The rear ball bearing of a grinder's motor sits in a plain plastic pocket, and something must go between them. It should damp vibration, stop the outer ring from creeping and wearing the pocket, and keep grit out. It has to stay on the bearing when a repairer pulls the rotor.

From the bearing's front face: the bearing is 19 mm across and 6 mm wide, its seals are 16 mm across, and the shaft ends flush with its rear face and spins with the 10.2 mm inner ring at up to 30,000 rpm. The pocket has a 21.6 mm bore, with its floor 7.5 mm behind the datum. A spinning washer, 20.8 mm across, ends 1.2 mm ahead of it.

The part is pushed on from the rear by hand or a simple press. Oil and warmth are normal here. Quantity: 100,000 a year.

Damping, grip and sealing together point to rubber, and oil to nitrile. The part is a cup, compression moulded and closed at the rear, so grit has no way in from there.

Its bore is 18.7 mm, so it stretches 0.3 mm over the outer ring and grips it. The wall is 1.45 mm thick before stretching and the outside 21.6 mm, to fill the pocket.

In front, a lip 0.8 mm long closes 0.4 mm inside the ring's outer edge and keeps the cap on when the rotor is drawn out. A cone in its mouth, opening to 18.9 mm, lets the ring spread it during assembly. The lip ends 0.4 mm short of the spinning washer.

Inside the floor a recess 16 mm across and 0.4 mm deep keeps the rubber off the turning inner ring and shaft end. The rim has two grooves, crossed by eight ribs; at 0.3 mm deep they strip from the mould. The rear edge is rounded to 1.5 mm, to find the pocket.

The part in CadQuery (millimetres):

```python
"""Bearing cap. Rubber cup with a ridged rim; the outer ring spreads its coned lip, which closes over the ring's front face.

z runs rearward along the shaft; the bearing's front face, the brief's datum, is at z = 89.
"""

import cadquery as cq

BEARING_Z = 89
BEARING_D = 19
BEARING_W = 6
SEAL_D = 16
CAP_D = 21.6
CAP_Z = 88.2
CAP_END = 96.5
CAP_CORNER = 1.5
CAP_GROOVES, CAP_GROOVE_W, CAP_GROOVE_DEPTH, CAP_RIBS, CAP_RIB_W = (89.3, 91.5), 0.7, 0.3, 8, 1.2
CAP_LIP, CAP_MOUTH_D, CAP_LEAD_IN, CAP_STRETCH, CAP_RELIEF = 0.4, 18.9, 0.7, 0.3, 0.4
SHAFT_END = BEARING_Z + BEARING_W

cap = (
    cq.Workplane("XY", origin=(0, 0, CAP_Z))
    .circle(CAP_D / 2)
    .extrude(CAP_END - CAP_Z)
    .faces(">Z")
    .edges()
    .fillet(CAP_CORNER)
)

lip_r = BEARING_D / 2 - CAP_LIP
seat_r = (BEARING_D - CAP_STRETCH) / 2
cavity = (
    cq.Workplane("XZ")
    .polyline([
        (0, CAP_Z),
        (CAP_MOUTH_D / 2, CAP_Z),
        (lip_r, CAP_Z + CAP_LEAD_IN),
        (lip_r, BEARING_Z),
        (seat_r, BEARING_Z),
        (seat_r, SHAFT_END),
        (SEAL_D / 2, SHAFT_END),
        (SEAL_D / 2, SHAFT_END + CAP_RELIEF),
        (0, SHAFT_END + CAP_RELIEF),
    ])
    .close()
    .revolve(360, (0, 0, 0), (0, 1, 0))
)
cap = cap.cut(cavity)

for z in CAP_GROOVES:
    plane = cq.Workplane("XY", origin=(0, 0, z))
    ribs = (
        plane.polarArray(CAP_D / 2, 0, 360, CAP_RIBS)
        .rect(CAP_RIB_W, CAP_RIB_W)
        .extrude(CAP_GROOVE_W, both=True)
    )
    groove = (
        cq.Workplane("XY", origin=(0, 0, z))
        .circle(CAP_D / 2)
        .circle(CAP_D / 2 - CAP_GROOVE_DEPTH)
        .extrude(CAP_GROOVE_W / 2, both=True)
        .cut(ribs)
    )
    cap = cap.cut(groove)

result = cap
```
